A robot's sensor head stands forward of its shoulders, and the neck joins the two. Datum: the torso deck's upper face on the robot's axis; x forward, y left, z up, mm.

- Deck: M6 screws come up at x = -6, y ±47, and stand 8 out of it.
- Head: a flat underside at z = 104, held by M4 screws from above at x = 28, y ±9, which reach down 7.2.
- The head weighs up to 1.5 kg, centred about 110 above the neck. In a fall it sees 20 g, or 300 N, from any side.
- A carrying handle fills x -44 to -24 up to z = 32.
- Sensor cables come down at x = 26, y ±36.
- One per robot, 200 a year. The neck is in plain view.

Wide feet and a narrow top ask for an A-frame. It leans 18° forward, which takes its middle from x = -6 at the foot to 28 at the top. I mill it from 6061 plate as a flat piece, then cut foot and top level on an angle plate.

The fall decides the thickness. 300 N pushing forward, 214 mm above the deck, tips the neck with 64 N m, and both foot screws lie in one line across. A plate of 22 mm gives a foot 23 mm deep; over half of that the two M6 screws must hold 5.6 kN together. A thinner plate would load them more. In the frame itself the stress stays near 11 MPa.

So two windows can lighten it, leaving a middle strut and two legs. The long edges are rounded by 6 mm, since hands and cables touch them.

The part in OpenSCAD (millimetres):

```openscad
/*
Neck. An A-frame that leans forward; its foot and top are cut level with the torso.
It is drawn in its own leaning frame: the origin is the middle of its foot, at x = -6 on the deck's upper face, and z runs up the lean, 18 degrees forward of vertical.
TORSO_TOP and NECK_TOP are heights above a level 474 below that face.
*/

$fn = 96;

PITCH = [[2.5, 0.45], [3, 0.5], [4, 0.7], [5, 0.8], [6, 1]];
TORSO_TOP = 474;
NECK_LEAN = 18;
NECK_HALF = 11;
NECK_EDGE = 6;
NECK_TOP = 578;
NECK_FOOT = [-6, 47];
NECK_HEAD = [28, 9];
NECK_OUTLINE = [[64, -10, 0], [47, 62, 120], [14, 120, 0]];  // half of an A-frame, in its own leaning plane
NECK_WINDOW = [[21, 24, 12], [15, 70, 7]];
FAR = 500;  // through all
eps = 0.01;

function xy(p) = [p[0], p[1]];
function unit(v) = v / norm(v);

// The arc that rounds a convex corner p between a and b, counterclockwise.
function rounded(a, p, b, r, steps = 16) =
    let (
        u = unit(a - p),
        v = unit(b - p),
        half = acos(u * v) / 2,
        centre = p + unit(u + v) * r / sin(half),
        start = p + u * r / tan(half) - centre,
        first = atan2(start[1], start[0]),
        turn = 180 - 2 * half
    )
    [for (k = [0:steps]) centre + r * [cos(first + turn * k / steps), sin(first + turn * k / steps)]];

module neck_outline() {
    foot = xy(NECK_OUTLINE[0]);
    knee = xy(NECK_OUTLINE[1]);
    head = xy(NECK_OUTLINE[2]);
    side = concat([foot], rounded(foot, knee, head, NECK_OUTLINE[1][2]), [head]);
    polygon(concat(side, [for (k = [len(side) - 1:-1:0]) [-side[k][0], side[k][1]]]));
}

// Extrudes a YZ profile along x, to both sides of the middle.
module pad_x(width) {
    rotate([90, 0, 90])
        linear_extrude(height = width, center = true)
            children();
}

// The A-frame with its long edges rounded: slices that draw in as they widen.
module frame() {
    steps = $fn / 4;
    hull()
        for (k = [0:steps]) {
            angle = 90 * k / steps;
            pad_x(2 * (NECK_HALF - NECK_EDGE + NECK_EDGE * sin(angle)))
                offset(delta = -NECK_EDGE * (1 - cos(angle)))
                    neck_outline();
        }
}

module window() {
    pad_x(FAR)
        hull()
            for (c = NECK_WINDOW)
                translate(xy(c))
                    circle(r = c[2]);
}

// Places the torso's level frame in the neck's leaning one.
module level() {
    rotate([0, -NECK_LEAN, 0])
        translate([-NECK_FOOT[0], 0, -TORSO_TOP])
            children();
}

// A blind thread with room under the tap, along +z.
module tapped(size, depth) {
    pitch = lookup(size, PITCH);
    translate([0, 0, -eps])
        cylinder(d = size, h = depth + eps);
    cylinder(d = size - pitch, h = depth + 3 * pitch);
}

difference() {
    intersection() {
        frame();
        level()
            translate([-FAR / 2, -FAR / 2, TORSO_TOP])
                cube([FAR, FAR, NECK_TOP - TORSO_TOP]);
    }
    window();
    mirror([0, 1, 0])
        window();
    level()
        for (side = [1, -1]) {
            translate([NECK_FOOT[0], side * NECK_FOOT[1], TORSO_TOP])
                tapped(6, 9.5);
            translate([NECK_HEAD[0], side * NECK_HEAD[1], NECK_TOP])
                rotate([180, 0, 0])
                    tapped(4, 8.5);
        }
}
```
